Please design the left wall of a welded machine stand, 60 a year. Heights are from the floor, lengths from the stand's middle.

- The stand is 836 long. End walls and an 8 mm deck butt against the inner face. The deck's top is at 335; 5 mm plates on it must end flush with our wall.
- An upright 80 mm tube stands at -378, its axis 20 inside our outer face, from 205 up. It is welded to the wall.
- A 5 mm cross wall lies from 173 to 178, with a locating tab from 50 to 60 high.
- A 20 mm carrying peg passes through at 388, height 314.
- An electrical box, 350 x 120 seen from the side with its fixing lugs, underside at 62, centred at -25, must draw out sideways.
- A cover of 680 x 240, centred at height 160, has M5 screws at 0 and ±328, heights 50 and 270.

A lopsided load on the deck can put 3,600 N on the wall at -180 and again at 50.

The wall is a flat outline with openings, so I laser-cut it from 5 mm S235, which welds well and holds an M5 thread.

It is 836 long and 340 high, flush with the plates on the deck. The window is 630 x 200 with its sill at 60, so the box slides out with 2 mm below it. The cover overlaps the window by 25 at the ends and 20 above and below.

That leaves a top rail 80 deep. Taken alone as a beam over the window, it sees 4,340 x 0.315 - 3,600 x 0.18 = 720 N m at mid-length, or about 160 MPa at the screw hole there. The steel yields at 235, and the deck will share the load.

The near upper corner is cut away above 205, back to -341, where the edge meets the tube at the inner face. At the outer face a gap of 2.4 remains as a weld groove.

A 5.2 mm slot, open to the window, takes the tab. The peg hole is 20.3. Six M5 threads hold the cover. The program draws all edges sharp; after cutting, they must be broken by 0.3 on both faces, for hands.

CAD program (FreeCAD, mm):

```python
"""Left frame."""

import math
import FreeCAD as App
import Part
from FreeCAD import Vector

STAND_W, STAND_L, STAND_H = 320, 836, 335
FRAME_T = 5
BASE_T = 5
SIDE_X, END_Y = STAND_W / 2, STAND_L / 2
INNER_X = SIDE_X - FRAME_T
DECK_Z = STAND_H + BASE_T
PANEL_Z = 160
WINDOW_L, WINDOW_H = 630, 200
PANEL_SCREWS = [(y, PANEL_Z + z) for y in (-328, 0, 328) for z in (-110, 110)]
PEG_D = 20
PEG_Y = 388
PEG_Z = 314
BULKHEAD_Y = 173
TAB_H = 10
POST_X = -140
POST_Y = -378
SOCKET_D = 80
SOCKET_Z = 205


def rectangle(x0, x1, y0, y1, radius=0):
    box = Part.makeBox(x1 - x0, y1 - y0, FRAME_T, Vector(x0, y0, 0))
    if radius:
        corners = [e for e in box.Edges if e.BoundBox.ZLength > FRAME_T / 2]
        box = box.makeFillet(radius, corners)
    return box


def discs(d, *centres):
    return [Part.makeCylinder(d / 2, FRAME_T, Vector(x, y, 0)) for x, y in centres]


def chord(offset):
    """Half the width of the socket, this far from its axis."""
    return math.sqrt((SOCKET_D / 2) ** 2 - offset ** 2)


SILL_Z = PANEL_Z - WINDOW_H / 2
notched = True

frame = rectangle(-END_Y, END_Y, 0, DECK_Z)
frame = frame.cut(rectangle(-WINDOW_L / 2, WINDOW_L / 2, SILL_Z, SILL_Z + WINDOW_H, 15))
frame = frame.cut(rectangle(BULKHEAD_Y - 0.1, BULKHEAD_Y + FRAME_T + 0.1, SILL_Z - TAB_H - 0.5, SILL_Z))  # for the bulkhead's tab
for peg_hole in discs(PEG_D + 0.3, (-PEG_Y, PEG_Z), (PEG_Y, PEG_Z)):
    frame = frame.cut(peg_hole)
if notched:
    frame = frame.cut(rectangle(-END_Y, POST_Y + chord(INNER_X + POST_X), SOCKET_Z, DECK_Z))
for screw_hole in discs(5, *PANEL_SCREWS):
    frame = frame.cut(screw_hole)

result = frame.removeSplitter()
Part.show(result)
```
